The moving cross member of a printer gantry carries a guide rail, along which the toolhead runs. 500 are needed a year.

Positions are from the member's middle, in mm.
- Rail: steel, 300 × 12, centred on the upright front face, with 12 holes for M3 screws every 25.
- End joints: flat pads 20 apart hold the member from above and below, from 136.5 to 165 out on each side. Each pad has M5 holes at 142.5 and 158, on the member's centre line.
- Room: upright walls stand 170.5 out on each side.
- Load: 0.77 kg on the rail, accelerated level at up to 40 m/s² across the member.
- Sag under that weight: below 0.02 mm. Level bending at full acceleration: below 0.05 mm.
- Low mass, since it moves. Air up to 60 °C.

Screws have to go into three faces at 20 places, so I take a profile with a slot in every face: 20 × 20, slot 6, in 6063. Nuts slide to wherever the rail and joints need them, and the piece needs no drilling. It is sawn to length and anodised.

The length is 330. That fills the pads to their ends at 165 and leaves 5.5 to each wall.

The section has about 7,260 mm⁴. Between the pads the free span is 273:
- Weight: 7.6 × 273³ / (48 × 69,000 × 7,260) = 0.006 mm.
- At 40 m/s² the load is 31 N, which bends it 0.026 mm level. The rail stiffens it further.

At 177 mm² of metal it weighs 177 × 330 × 0.0027 = 158 g. A solid bar of the same outside would weigh more than twice that.

CAD program (CadQuery, mm):

```python
"""X beam, drawn standing on end: its length runs along z, with its middle at the origin."""

import math
import cadquery as cq

BEAM = 20  # T-slot profile 20 x 20, slot 6
SLOT, SLOT_LIP, SLOT_ROOM, SLOT_DEPTH, BEAM_WEB, BEAM_CORE, BEAM_CORNER = 6, 1.6, 11, 6.1, 1.5, 4.2, 1
CROSS_LENGTH = 330


def slot_corners():
    """The slot in the profile's +y face, from right to left."""
    face, web = BEAM / 2, BEAM_WEB / math.sqrt(2)
    right = [(SLOT / 2, face), (SLOT / 2, face - SLOT_LIP), (SLOT_ROOM / 2, face - SLOT_LIP), (SLOT_ROOM / 2, SLOT_ROOM / 2 + web), (face - SLOT_DEPTH - web, face - SLOT_DEPTH)]
    return right + [(-x, y) for x, y in reversed(right)]


length = CROSS_LENGTH

part = (
    cq.Workplane("XY")
    .box(BEAM, BEAM, length)
    .edges("|Z")
    .fillet(BEAM_CORNER)
    .faces(">Z")
    .workplane()
    .hole(BEAM_CORE)
)

slot = cq.Workplane("XY").polyline(slot_corners()).close().extrude(length / 2, both=True)
for i in range(4):
    part = part.cut(slot.rotate((0, 0, 0), (0, 0, 1), 90 * i))

result = part
```
